- Needed: 1,500 a year, as the guard round the bit-release sleeve of a rental screwdriver module. It takes the knocks and must be replaceable on the machine.
- Datum: front face of the bearing flange, distances forward.
- The flange, 32 mm across, carries a nose 4.5 mm long with an M20 × 0.75 outside thread from 1.2 mm to its end, and a 12.5 mm bore.
- The release sleeve, 12 mm across, turns at up to 3,000 rpm on the axis. It reaches from 6.8 to 19.3 mm and is pushed 3 mm toward the flange with two fingers, so part of it must stay in reach.
- The machine's plate surrounds the flange with a 32 mm bore, and the cone has to pass through it.
- No working load; only a narrow gap to the sleeve (IP40).

The sleeve sets the length. At 12.5 mm the cone leaves 6.8 mm of sleeve showing, and 3.8 mm when it is pushed right in, so fingers keep their hold. The 12.5 mm bore runs 0.25 mm clear of the sleeve all round.

The outside tapers from 25 mm, well inside the 32 mm bore, to 17 mm at the tip. The cone seats on the flange's face, and its inner floor stays 0.3 mm short of the threaded nose, so that only one face decides where it stops. Apart from the notches, the wall is thinnest, about 0.8 mm, beside the thread's run-out. A hard knock would break it there first, and the cone is then replaced.

Bore, thread and taper are turned from 6061-T6 bar in one chucking, then the part is anodised black. Two notches, 2 mm wide and 2 mm deep, are milled in the mouth for a peg key, since a smooth taper gives a spanner no grip.

The model, in build123d:

```python
"""Nose cone. z = 0 is its tip, and z rises toward the flange, whose front face is at z = 12.5.

Z_FLANGE (the nose's end) and Z_CONE (the cone's tip) are levels from the module's mounting face, 5 mm behind the flange's front face."""

from build123d import *

EDGE, LEAD_IN = 0.3, 0.5
FLANGE_OUT = 5
NOSE_THREAD = 20
NOSE_L = 4.5
RELIEF_W = 1.2
CONE_RELIEF_D = 20.2
CONE_BASE_D, CONE_TIP_D, CONE_L, CONE_BORE = 25, 17, 12.5, 12.5
CONE_ROOM = 0.3  # the cone is only a guard: it seats on the flange's face, and its floor stays clear of the nose
NOTCH_W, NOTCH_SPAN, NOTCH_DEPTH = 2, 15, 2  # two notches in the cone's mouth, for a peg key at 2 N m
Z_FLANGE = -FLANGE_OUT - NOSE_L
Z_CONE = -FLANGE_OUT - CONE_L
CONE_FLOOR = Z_FLANGE - CONE_ROOM - Z_CONE
UP = (Align.CENTER, Align.CENTER, Align.MIN)


def circle_at(part, d, z):
    return [e for e in part.edges().filter_by(GeomType.CIRCLE) if abs(2 * e.radius - d) < 0.01 and (e.arc_center - Vector(0, 0, z)).length < 0.01]


with BuildPart() as cone:
    Cone(CONE_TIP_D / 2, CONE_BASE_D / 2, CONE_L, align=UP)
    fillet(circle_at(cone, CONE_TIP_D, 0), LEAD_IN)
    Hole(CONE_BORE / 2)
    with Locations((0, 0, CONE_FLOOR)):  # screws onto the flange's nose
        Cylinder(NOSE_THREAD / 2, CONE_L, align=UP, mode=Mode.SUBTRACT)
        Cylinder(CONE_RELIEF_D / 2, RELIEF_W, align=UP, mode=Mode.SUBTRACT)
    chamfer(circle_at(cone, CONE_BORE, CONE_FLOOR) + circle_at(cone, NOSE_THREAD, CONE_L), EDGE)
    with BuildSketch():
        SlotOverall(NOTCH_SPAN, NOTCH_W)
    extrude(amount=NOTCH_DEPTH, mode=Mode.SUBTRACT)

result = cone.part
```
